This part joins a motor shaft to an upright wooden stick and must let the stick be changed with a hexagon key. Datum: its lower end on the shaft's axis, which is 3 mm above the motor's face.

The shaft is 5 mm across and reaches z = 19, with a flat 2 mm from the axis between z = 4 and 19. The stick's foot carries a brass sleeve, 11.96 mm across and 24 mm long, and stands at z = 25. Up to z = 7 the part turns inside a 22.4 mm bore, and above that it is free. A string pulls the stick sideways with up to 12 N at z = 67. Torque reaches 0.1 N m and speed 600 rpm. Any offset between the two bores shows as wobble at the stick's tip. It is in plain sight. Twelve a year.

Wobble decides the process. I turn the socket from acetal bar and cut both bores in one chucking, so they share an axis. Acetal machines cleanly and needs no finish.

The upper bore is 12 mm and 24 mm deep, which leaves the brass sleeve 0.04 mm of play. The lower bore is 5 mm, and its 19 mm of engagement steadies the shaft. Both mouths have a 0.3 mm lead-in.

Each end is held by one M3 set screw in a brass insert, since a thread cut in acetal would wear with repeated changes. The lower hole, at z = 14.5, meets the shaft's flat. The upper one, at z = 34, meets the sleeve. The inserts are 4 mm long, so the walls must be a little thicker: 4.5 mm in the 14 mm neck and 5 mm in the 22 mm head. A cone joins the two.

Just above the shaft's end the neck carries 12 x 48 = 576 N mm, which is 2.2 MPa.

The model, in build123d:

```python
"""Socket."""

from build123d import *

SHAFT_D = 5
SOCKET_D = 22
SOCKET_NECK = 14
SOCKET_L = 49
SOCKET_STEP = 20
SOCKET_CONE = 3.5
SOCKET_EDGE = 1.5
SOCKET_SCREWS = (14.5, 34)
SOCKET_BORE, SOCKET_DEEP = 12, 24
BUSH_D = 4
LEAD_IN = 0.3
UP = (Align.CENTER, Align.CENTER, Align.MIN)


def at(origin, z=(0, 0, 1), x=None):
    """A place by its origin and the way its z axis (and x axis) points."""
    return Plane(origin, x_dir=x, z_dir=z).location


def turned(points):
    """A solid of revolution about z through (radius, z) points."""
    with BuildPart() as solid:
        with BuildSketch(Plane.XZ):
            with BuildLine():
                Polyline(*points, close=True)
            make_face()
        revolve(axis=Axis.Z)
    return solid.part


top, cone = SOCKET_L, SOCKET_STEP + SOCKET_CONE
with BuildPart() as socket:
    add(turned([(SHAFT_D / 2 + LEAD_IN, 0), (SOCKET_NECK / 2, 0), (SOCKET_NECK / 2, SOCKET_STEP), (SOCKET_D / 2, cone),
                (SOCKET_D / 2, top - SOCKET_EDGE), (SOCKET_D / 2 - SOCKET_EDGE, top), (SOCKET_BORE / 2 + LEAD_IN, top),
                (SOCKET_BORE / 2, top - LEAD_IN), (SOCKET_BORE / 2, top - SOCKET_DEEP), (SHAFT_D / 2, top - SOCKET_DEEP), (SHAFT_D / 2, LEAD_IN)]))
    with Locations(*[at((0, 0, z), (1, 0, 0)) for z in SOCKET_SCREWS]):
        Cylinder(BUSH_D / 2, SOCKET_D, align=UP, mode=Mode.SUBTRACT)

result = socket.part
```
